An airtight electrical cabinet, 600 mm wide and 970 mm high outside, needs a front frame round its door opening. A foam seal, 12 mm wide, is glued along the frame's outer edge, and the door presses into it. Two latches on the door have pivots 255 mm to one side of the cabinet's centre; when shut, their cams reach behind the frame to 289 mm, and when open they must pass it with 9 mm either side of the pivot. The mounting plate, 530 x 900 mm, goes in through the opening. The box has 1.5 mm walls. One frame per cabinet, 40 a year.

Two needs pull on the frame's width: the mounting plate wants a large opening, while seal and latches want metal. At 25 mm both fit. The opening is 550 x 920 mm, which leaves 10 mm round the plate. The seal covers 12 mm, and the cams catch 14 mm of the edge when shut and clear it by 11 mm when open.

I cut it as one ring from 1.5 mm DC01 sheet, the same thickness as the box, so the two weld evenly. Four folded flanges would leave a joint at each corner, right under the seal, and each one could leak. The ring wastes the sheet from its middle, which is tolerable at 40 a year. Outer corners are rounded to 3 mm and inner ones to 5 mm.

CAD program (CadQuery, mm):

```python
"""Cabinet rim."""

import cadquery as cq

CAB_W = 600
CAB_H = 970
CAB_T = 1.5
CAB_RIM = 25

rim = cq.Workplane("XY").rect(CAB_W, CAB_H).extrude(CAB_T).edges("|Z").fillet(3)
opening = (
    cq.Workplane("XY")
    .rect(CAB_W - 2 * CAB_RIM, CAB_H - 2 * CAB_RIM)
    .extrude(CAB_T)
    .edges("|Z")
    .fillet(5)
)

result = rim.cut(opening)
```
